- Job: keep walls, ceilings and floors off a toy quadcopter's propellers from above, also when it lands upside down from 2 m. The craft weighs 23 g and lifts only about 40 g, so every gram counts.
- Datum: middle of the body's seam, z up, millimetres.
- Propellers: diameter 31, at (±17.5, ±17.5); blades up to z = 10.8, hubs up to z = 12.8.
- Side guard below: four pads on the diagonals, 48.5 from the middle, top face z = 9.8, 2.6 thick. Each has a through slot, 1.7 along the radius and 2.5 across.
- Height limit: z = 25.
- Goes on last, from above, without screws or tools, and must stay on in a fall.
- 100,000 a year.

Weight and airflow rule out a closed cover, so the dome is a small ring on four arched spokes, moulded in PA6 because it must flex in a fall.

The spokes are 1.7 mm round and follow the diagonals over the motors. There they lie about 6 mm above the hubs, which leaves them room to bend. The ring, about 15 mm across at mid-width, joins them at the top, z = 22.

Each spoke ends in a knob that stands on the side guard's pad. Below it a split peg, 1.6 x 2.4 mm, passes through the slot, and a 0.35 mm barb on each prong catches 0.1 mm under the pad. Each prong bends in by 0.3 mm on the way: 1.5 x 0.7 x 0.3 / 3.1² = 3.3% strain, which nylon bears for the few times that it is fitted.

The barbs point sideways, across the spoke. The knob is flat on those two sides, so the mould can reach down to the barbs from above without slides.

CAD program (CadQuery, mm):

```python
"""Cage dome."""

import math
import cadquery as cq

ARM_ANGLES = (45, 135, 225, 315)  # the quadcopter's arms lie on the diagonals, and a spoke runs over each
HOOP_Z = 8.5
HOOP_HEIGHT = 2.6
CORNER_R = 48.5
PEG_SIZE, PEG_LENGTH, PEG_PLAY = (1.6, 2.4), 4.2, 0.1  # along and across the spoke; the pegs are split and snap through the hoop
PEG_BARB, PEG_SLIT, PEG_ROOT = 0.35, (0.9, 1.3), 0.4  # the slit widens from its root, in the knob, to the tips
RING_R, RING_WIDTH, RING_HEIGHT = 7.4, 1.7, 2
SPOKE_D = 1.7
SPOKE = [(RING_R, 21), (20, 20.4), (32, 19.2), (41, 17), (45.8, 13.7), (48.4, 10.9)]  # distance from the middle, z
KNOB_D, KNOB_HEIGHT, KNOB_SLANT = 3.4, 2, 36  # flat on two sides, where the mould reaches down to the barbs


def slope(angle):
    return math.tan(math.radians(angle))


def rod(path, diameter):
    """A round rod along a curve in the plane XZ."""
    line = cq.Workplane("XZ").spline(path)
    start = cq.Plane(origin=(path[0][0], 0, path[0][1]), xDir=(0, 1, 0), normal=line.val().tangentAt(0))
    return cq.Workplane(start).circle(diameter / 2).sweep(line)


def make_knob():
    hook = -HOOP_HEIGHT - PEG_PLAY
    half, (root, tip) = PEG_SIZE[1] / 2, (width / 2 for width in PEG_SLIT)
    side = [
        (root, PEG_ROOT),
        (tip, -PEG_LENGTH),
        (half - 0.1, -PEG_LENGTH),
        (half + PEG_BARB, hook - 0.3),
        (half + PEG_BARB, hook),
        (half, hook),
        (half - (2 * KNOB_HEIGHT - hook) * slope(0.6), 2 * KNOB_HEIGHT),
    ]
    prongs = (
        cq.Workplane("YZ")
        .polyline(side + [(-y, z) for y, z in reversed(side)])
        .close()
        .extrude(KNOB_D, both=True)
        .edges("|X")
        .edges(cq.selectors.BoxSelector((-1, -root - 0.05, PEG_ROOT - 0.05), (1, root + 0.05, PEG_ROOT + 0.05)))
        .fillet(0.35)
    )
    peg = cq.Workplane("XY").rect(PEG_SIZE[0], KNOB_D).extrude(-PEG_LENGTH, taper=0.6)
    slant = cq.Plane(origin=(0, 0, KNOB_HEIGHT), xDir=(0, 1, 0), normal=(slope(KNOB_SLANT), 0, 1))
    above = cq.Workplane(slant).rect(4 * KNOB_D, 4 * KNOB_D).extrude(4 * KNOB_D)
    return (
        cq.Workplane("XY")
        .circle(KNOB_D / 2)
        .extrude(2 * KNOB_HEIGHT)
        .union(peg)
        .intersect(prongs)
        .cut(above)
    )


def make_cage_dome():
    seat = HOOP_Z + HOOP_HEIGHT / 2
    spoke = rod(SPOKE, SPOKE_D)
    knob = make_knob().translate((CORNER_R, 0, seat))

    section = cq.Sketch().rect(RING_WIDTH, RING_HEIGHT).vertices().fillet(0.6)
    dome = (
        cq.Workplane("XZ")
        .placeSketch(section.moved(cq.Location(cq.Vector(*SPOKE[0], 0))))
        .revolve(360, (0, 0, 0), (0, 1, 0))
    )
    for part in (spoke, knob):
        for angle in ARM_ANGLES:
            dome = dome.union(part.rotate((0, 0, 0), (0, 0, 1), angle))
    return dome


result = make_cage_dome()
```
